On a vacuum oven, the door's latch hooks behind a keeper on the front plate. Something behind that plate has to take the keeper's screws.

- Front plate: 304 stainless, 1.5 mm thick, with three 6 mm holes in an upright row, 14.5 apart, for M5 screws.
- Free width behind it: 20 mm to one side of the row, as far as a bend, and 46 to the other, as far as the chamber's opening.
- The latched door pulls the keeper forward with 75 N, 39 mm above the middle screw.
- The keeper is adjusted and replaced from the front. The chamber and its insulation close off the back for good.
- Dry air, warm from the oven.
- One per oven, 2,000 a year.

Three loose nuts would be out of reach as soon as the chamber is in, and 1.5 mm of sheet holds fewer than two turns of an M5 thread. One tapped plate solves both.

It is 5 mm thick, which gives six turns. The pull of 75 N, 39 mm above the middle screw, tips the keeper with 2.9 N m. Over the 29 mm between the outer screws that is only about 100 N, so the plate needs no more than a margin round its holes. It measures 50 x 24, with 10.5 mm beyond the end holes, and keeps 8 mm from the bend at the side.

I cut it by laser from 304, the front plate's own steel, so that TIG tacks along its edges hold it and no coating is needed. The three holes are tapped right through, so either face can lie against the sheet. The keeper's screws are stainless too, and stainless can seize on stainless. As nobody can get behind the plate to free one, they go in with anti-seize paste, at first and after each adjustment.

The part in FreeCAD (millimetres):

```python
"""Nut plate, drawn lying down: the row of holes runs along X, which is upright on the oven.

Origin: the middle hole, on one face.
"""

import FreeCAD as App
import Part
from FreeCAD import Vector

HINGE_SCREW_PITCH = 14.5
NUT_PLATE_W, NUT_PLATE_EDGE, NUT_PLATE_T = 50, 12, 5


def tapped_plate(*corners):
    """Welded behind the front plate."""
    points = [Vector(x, y, 0) for x, y in corners]
    outline = Part.makePolygon(points + points[:1])
    plate = Part.Face(outline).extrude(Vector(0, 0, NUT_PLATE_T))
    upright = [e for e in plate.Edges if e.BoundBox.ZLength > NUT_PLATE_T / 2]
    plate = plate.makeFillet(2, upright)
    holes = [
        Part.makeCylinder(2.5, NUT_PLATE_T, Vector(i * HINGE_SCREW_PITCH, 0, 0))  # M5
        for i in (-1, 0, 1)
    ]
    return plate.cut(holes)


a, b = NUT_PLATE_W / 2, NUT_PLATE_EDGE

result = tapped_plate((-a, -b), (a, -b), (a, b), (-a, b))
Part.show(result)
```
